Between a hydraulic motor and the gearbox of an underwater auger, two 25 mm shaft ends face each other on one axis, 74 mm apart, and a short shaft must bridge them inside a greased tube of 48 mm bore that water may reach. The gearbox's end is free for 40 mm up to a 30 mm shoulder, the motor's for 44 mm. Sleeves with a 25.04 mm bore and a keyway for 8 x 7 mm keys, each 76 mm long, join it to either end and must not creep along the line. It turns at 400 rpm, takes 160 N m when the auger jams, and is made 60 times a year.

The gap sets the length: 72 mm leaves 1 mm at each end, so the shaft never pushes on the motor or the gearbox. Its diameter is 24.98 mm, a sliding fit in the sleeves, so that the line comes apart by hand.

A 30 mm collar, 4 mm wide, stands near the middle, between the two sleeves. It stops either one from sliding off its neighbour's shaft. It leaves 36 mm of shaft toward the gearbox and 32 mm toward the motor, so that each 76 mm sleeve has 77 mm between collar and shoulder. The longer side must go to the gearbox: the other way round, the sleeve there would have only 73 mm.

Each side has a keyway 28 mm long and 4 deep. If only the 21 mm of metal left under it counts, 160 N m gives 16 × 160,000 / (π × 21³) = 88 MPa. The keyway's flank sees 12.8 kN on 20 x 4 mm, or 160 MPa, and jams come as shocks. Stainless 420 bar, quenched and tempered to 800 MPa, bears that. If the grease washes out, it holds off rust in fresh water, but salt or standing water pits it, so the tube must then be cleaned and packed afresh. The shaft is turned, and the keyways are milled.

The model, in FreeCAD:

```python
"""Drive shaft. z = 0 is its end at the gearbox, and z runs toward the motor."""

import FreeCAD as App
import Part
from FreeCAD import Vector

SIDES = (-1, 1)  # the two ends of a keyway
MOTOR_SHAFT = 25
KEYS = {20: (6, 6, 3.5, 2.8), 25: (8, 7, 4, 3.3), 30: (8, 7, 4, 3.3)}  # DIN 6885 by shaft: width, height, depth in shaft and in hub
DRIVE_SHAFT_L = 72
DRIVE_COLLAR = (36, 40)
DRIVE_KEY_L = 28


def section(points):
    """Half section (r, z) of a turned piece; a third number is that corner's chamfer."""
    corners, spots = [], [Vector(p[0], 0, p[1]) for p in points]
    for point, before, here, after in zip(points, spots[-1:] + spots, spots, spots[1:] + spots[:1]):
        corners += [here + (other - here).normalize() * point[2] for other in (before, after)] if len(point) > 2 else [here]
    return Part.Face(Part.makePolygon(corners + corners[:1]))


def key_seat(shaft, z):
    """The floor of a shaft's keyway, on its +x side."""
    return App.Placement(Vector(shaft / 2 - KEYS[shaft][2], 0, z), App.Rotation(Vector(0, 1, 0), 90))


def key_body(shaft, length):
    width, height, _, _ = KEYS[shaft]
    a, b = [Vector(way * (length - width) / 2, 0, 0) for way in SIDES]
    tip, out = Vector(width / 2, 0, 0), Vector(0, width / 2, 0)
    edges = [
        Part.LineSegment(a - out, b - out).toShape(),
        Part.Arc(b - out, b + tip, b + out).toShape(),
        Part.LineSegment(b + out, a + out).toShape(),
        Part.Arc(a + out, a - tip, a - out).toShape(),
    ]
    return Part.Face(Part.Wire(edges)).extrude(Vector(0, 0, height))


def drive_keys():
    """The middles of the drive shaft's keys."""
    return DRIVE_COLLAR[0] / 2, (DRIVE_COLLAR[1] + DRIVE_SHAFT_L) / 2


r, (low, high) = (MOTOR_SHAFT - 0.02) / 2, DRIVE_COLLAR
profile = section([(0, 0), (r, 0, 1), (r, low), (15, low), (15, high), (r, high), (r, DRIVE_SHAFT_L, 1), (0, DRIVE_SHAFT_L)])
shaft = profile.revolve(Vector(0, 0, 0), Vector(0, 0, 1), 360)
for z in drive_keys():
    shaft = shaft.cut(key_body(MOTOR_SHAFT, DRIVE_KEY_L).transformed(key_seat(MOTOR_SHAFT, z).toMatrix()))

result = shaft
Part.show(result)
```
